The shaft of a nutrunner's servo motor also drives the first planetary stage. It peaks at 6.5 N m and runs at up to 14,900 r/min. Take z rearward from the front face of the planets.

- z 0 to 10: three 28-tooth planets, module 0.6, 20°, profile shift +0.21, on a radius of 12.35. Their ring has 69 teeth, and the stage must give 6.75:1.
- z 18 to 26 and 203 to 211: ball bearings, 10 × 26 × 8. The rear one is pushed forward by a wave washer on its outer ring.
- z 57 to 187: bonded magnet rotor, 14 bore.
- z 214 to 230: bonded resolver rotor, 6 bore.

A carrier disc turns just ahead of z −0.3. All parts but the planets slide on from the rear or are pressed on from their own end. 300 a year.

A ratio of 6.75 in a 69-tooth ring means a sun of 12 teeth. Cutting it on the shaft saves a joint where there is hardly room for one: its roots are only 6.2 across. A profile shift of +0.42 avoids undercutting such a small gear.

The hob needs room to run out, so a 6.0 neck with 1 mm radii joins the pinion to the front bearing seat. It is the weakest section: 16 × 6.5 N m / (π × 6.0³) = 153 MPa. Pinion and neck are therefore carburised together, in 16MnCr5.

From there the diameters step up to 13.96 for the magnets and down again to 10.01 and 5.96, so each part reaches its seat freely. The bonded seats have 0.04 for adhesive; the bearing seats are a light press.

The shaft is 230.1 long, turned from both ends of a bright bar. All seats are ground in one holding, because of the speed.

The model, in build123d:

```python
"""Rotor shaft. Its z runs rearward from its own front end, 0.1 ahead of the planets' front face."""

from math import acos, cos, degrees, pi, radians, sin, tan
from typing import NamedTuple
from build123d import *

class Turned(NamedTuple):
    """Outside and inside as (diameter, z) with z rising; a third number is a chamfer, or a radius if negative."""
    outside: list
    inside: list = []


class Gear(NamedTuple):
    """Involute teeth, one of them on +x; their tips are turned down by short modules."""
    module: float
    teeth: int
    shift: float = 0
    backlash: float = 0.06
    short: float = 0
    pressure: float = 20

    @property
    def pitch(self):
        return self.module * self.teeth

    @property
    def tip(self):
        return self.pitch + 2 * self.module * (1 + self.shift - self.short)

    @property
    def root(self):
        return self.pitch - 2 * self.module * (1.25 - self.shift)

    @property
    def neck(self):
        return self.root - 0.2


def polar(r, angle):
    return r * cos(radians(angle)), r * sin(radians(angle))


REAR = (0, 0, 1)
LEAD_IN = 0.5  # chamfer of bores and shaft ends
RUN = 0.04
K5 = 0.01  # a ball bearing's shaft, and its housing's bore, stand so much over their size
FLANGE_T = 17
ADAPTER_L = 45
TRANSDUCER_L = 57
PLATE_L = 22.5
CASE_L = 64.5
GEARBOX_L = 55
SHIELD_L = 32
TUBE_L = 179
S_ADAPTERS = (FLANGE_T, FLANGE_T + ADAPTER_L + TRANSDUCER_L)
S_TRANSDUCERS = tuple(s + ADAPTER_L for s in S_ADAPTERS)
S_PLATE = S_TRANSDUCERS[1] + TRANSDUCER_L
S_CASE = S_PLATE + PLATE_L
S_GEARBOX = S_CASE + CASE_L
S_SHIELD = S_GEARBOX + GEARBOX_L
S_TUBE = S_SHIELD + SHIELD_L
S_HOUSING = S_TUBE + TUBE_L
S_RESOLVER = S_HOUSING - 2
SUN_1 = Gear(0.6, 12, 0.42, 0.05, 0.05)
B6000 = (10, 26, 8)
K7X10 = (7, 10, 10)  # the planets' needle cage: bore, outside, width
RING_SPIGOT_L = 5
RING_L = GEARBOX_L + RING_SPIGOT_L
PLANET_1_W = K7X10[2]
PLANET_1_Z = RING_L - PLANET_1_W
ROTOR_D = 14
S_PINION, PINION_L, PINION_NECK_R = S_GEARBOX + PLANET_1_Z - 0.1, PLANET_1_W + 0.2, 1
S_ROTOR_BEARINGS = (376, S_RESOLVER - 11)
RESOLVER_BORE = 6
RESOLVER_L = 16
ROTOR_Z = [s - S_PINION for s in (S_ROTOR_BEARINGS[0], S_ROTOR_BEARINGS[0] + B6000[2], S_ROTOR_BEARINGS[1], S_RESOLVER, S_RESOLVER + RESOLVER_L)]
ROTOR_SHAFT = Turned([(SUN_1.tip, 0, 0.3), (SUN_1.tip, PINION_L), (SUN_1.neck, PINION_L, -PINION_NECK_R), (SUN_1.neck, ROTOR_Z[0], -PINION_NECK_R), (B6000[0] + K5, ROTOR_Z[0], 0.3), (B6000[0] + K5, ROTOR_Z[1]),
                      (ROTOR_D - RUN, ROTOR_Z[1], 0.3), (ROTOR_D - RUN, ROTOR_Z[2], 0.3), (B6000[0] + K5, ROTOR_Z[2]), (B6000[0] + K5, ROTOR_Z[3], LEAD_IN), (RESOLVER_BORE - RUN, ROTOR_Z[3]), (RESOLVER_BORE - RUN, ROTOR_Z[4], LEAD_IN)])


def half_section(shape):
    """Half the section of a turned piece, in the plane XZ."""
    inside = shape.inside or [(0, shape.outside[0][1]), (0, shape.outside[-1][1])]
    corners = [(Vector(d / 2, z), *edge) for d, z, *edge in [*shape.outside, *reversed(inside)]]
    points, rounds = [], []
    for k, (here, *edge) in enumerate(corners):
        if edge and edge[0] > 0:
            points += [here + (corners[j % len(corners)][0] - here).normalized() * edge[0] for j in (k - 1, k + 1)]
        else:
            points.append(here)
            rounds += [(here, -radius) for radius in edge]
    while points[-1].X == 0 and points[-2].X == 0 and points[-3].X == 0:
        del points[-2]
    with BuildSketch(Plane.XZ) as section:
        with BuildLine():
            Polyline(points, close=True)
        make_face()
        for corner, radius in rounds:
            fillet(section.vertices().sort_by_distance(corner)[0], radius)
    return section.sketch


def flank(gear, inner, outer):
    """Radius and angle off a tooth's middle, along its side from the inner diameter to the outer."""
    pressure = radians(gear.pressure)
    base = gear.pitch / 2 * cos(pressure)
    thickness = gear.module * (pi / 2 + 2 * gear.shift * tan(pressure)) - gear.backlash
    first = max(base, inner / 2)
    radii = [first + (outer / 2 - first) * (k / 4) ** 1.5 for k in range(5)]
    side = [(r, degrees(thickness / gear.pitch + tan(pressure) - pressure - tan(acos(base / r)) + acos(base / r))) for r in radii]
    return [(inner / 2, side[0][1]), *side] if first > inner / 2 else side


def teeth(gear, inner, outer):
    """A gear's outline: one tooth and its gap, patterned round the axis."""
    side, step = flank(gear, inner, outer), 360 / gear.teeth
    rise, fall = ([polar(r, way * a) for r, a in side] for way in (-1, 1))
    with BuildLine() as tooth:
        for points in (rise, fall):
            Spline(points[-5:])
            if len(points) > 5:
                Line(*points[:2])
        ThreePointArc(rise[-1], (outer / 2, 0), fall[-1])
        ThreePointArc(fall[0], polar(inner / 2, step / 2), polar(inner / 2, step - side[0][1]))
    return Wire([edge.rotate(Axis.Z, k * step) for k in range(gear.teeth) for edge in tooth.edges()])


def hob(gear, start, end):
    gaps = Face(Wire.make_circle(gear.tip / 2 + 1), [teeth(gear, gear.root, gear.tip + 0.1)])
    extrude(Pos(0, 0, start) * gaps, end - start, dir=REAR, mode=Mode.SUBTRACT)


with BuildPart() as shaft:
    revolve(half_section(ROTOR_SHAFT), Axis.Z)
    hob(SUN_1, 0, PINION_L + PINION_NECK_R)

result = shaft.part
```
